A rubber seal in a ball bearing needs a cover that clamps it for good and shields its lip from chaff and grit. Measure from a ledge in the stationary ring. Above it lies a groove 56.2 mm in diameter and 1.3 mm wide, reached through a 55.2 mm mouth. Below it, in a 54.4 mm bore, the rubber stands 0.15 mm proud and must be pressed level. The rubber's lip rises 1.9 mm above the ledge and runs on a rotating ring 40.2 mm across, which the cover must not touch. On one side of the bearing, a rotating collar begins 6.7 mm above the ledge. At two per bearing, the yearly need is 40,000.

The rim has to pass a 55.2 mm mouth and then fill a 56.2 mm groove, so it must change shape in place. Thin, soft galvanised strip does that. The washer is stamped from 0.3 mm DX51D with its rim upright, then the rim is rolled outward at assembly.

The rolled curl turns through 220° at a 0.5 mm mean radius. With the sheet's thickness it is 1.3 mm high, so it bears on both walls and the bottom of the groove. The flat heel beside it rests on the ledge and presses the rubber level, so the ledge sets the squeeze rather than the rolling force.

Inward of the heel the sheet steps up 2.6 mm, which clears the lip and leaves space for grease. A cone then carries it further out to a 41 mm hole. That leaves 0.4 mm round the rotating ring, a narrow path for dirt.

CAD program (OpenSCAD, mm):

```openscad
// Outer washer. Its curl is rolled tight against the ledge, the bottom and the lip of the outer ring's groove; its cone guards the rubber.
// z = 0 is the middle of the sheet at the heel, 0.15 mm above the ledge; z runs out of the bearing.

$fn = 192;

SHEET = 0.3;
BEND_R = 0.5;
SHIELD = [[26, 0], [25.6, 2.6], [22.4, 2.6], [21.1, 4]];  // the outer washer's step, flat and cone, as [r, z]
SHIELD_HOLE = 41;
CURL_ANGLE = 220;
SEAL_GROOVE_D = 56.2;
SEAL_GROOVE_WIDTH = 1.3;
CURL_R = (SEAL_GROOVE_WIDTH - SHEET) / 2;
CURL_FOOT = (SEAL_GROOVE_D - SEAL_GROOVE_WIDTH) / 2;
points = [
    [SHIELD_HOLE / 2, SHIELD[len(SHIELD) - 1][1]],
    for (i = [len(SHIELD) - 1 : -1 : 0]) SHIELD[i],
    [CURL_FOOT, 0]
];

function along(a) = [cos(a), sin(a)];
function normal(a) = [-sin(a), cos(a)];
function heading(p, q) = atan2(q[1] - p[1], q[0] - p[0]);

// Arc from p, turning from heading a0 to a1, as [point, heading] pairs
function arc(p, a0, a1, r, steps) =
    let (s = sign(a1 - a0), c = p + s * r * normal(a0))
    [for (i = [0 : steps])
        let (a = a0 + (a1 - a0) * i / steps)
        [c - s * r * normal(a), a]];

// Rounded corner at p
function bend(p, a0, a1, r) =
    arc(p - r * tan(abs(a1 - a0) / 2) * along(a0), a0, a1, r, 12);

// Middle line of the sheet, from the hole to the end of the curl
path = [
    [points[0], heading(points[0], points[1])],
    for (i = [1 : len(points) - 2])
        each bend(points[i],
                  heading(points[i - 1], points[i]),
                  heading(points[i], points[i + 1]), BEND_R),
    each arc(points[len(points) - 1], 0, CURL_ANGLE, CURL_R, 44)
];

module trace(path, line_width) {
    polygon([
        for (p = path) p[0] + line_width / 2 * normal(p[1]),
        for (i = [len(path) - 1 : -1 : 0])
            path[i][0] - line_width / 2 * normal(path[i][1])
    ]);
}

rotate_extrude()
    trace(path, SHEET);
```
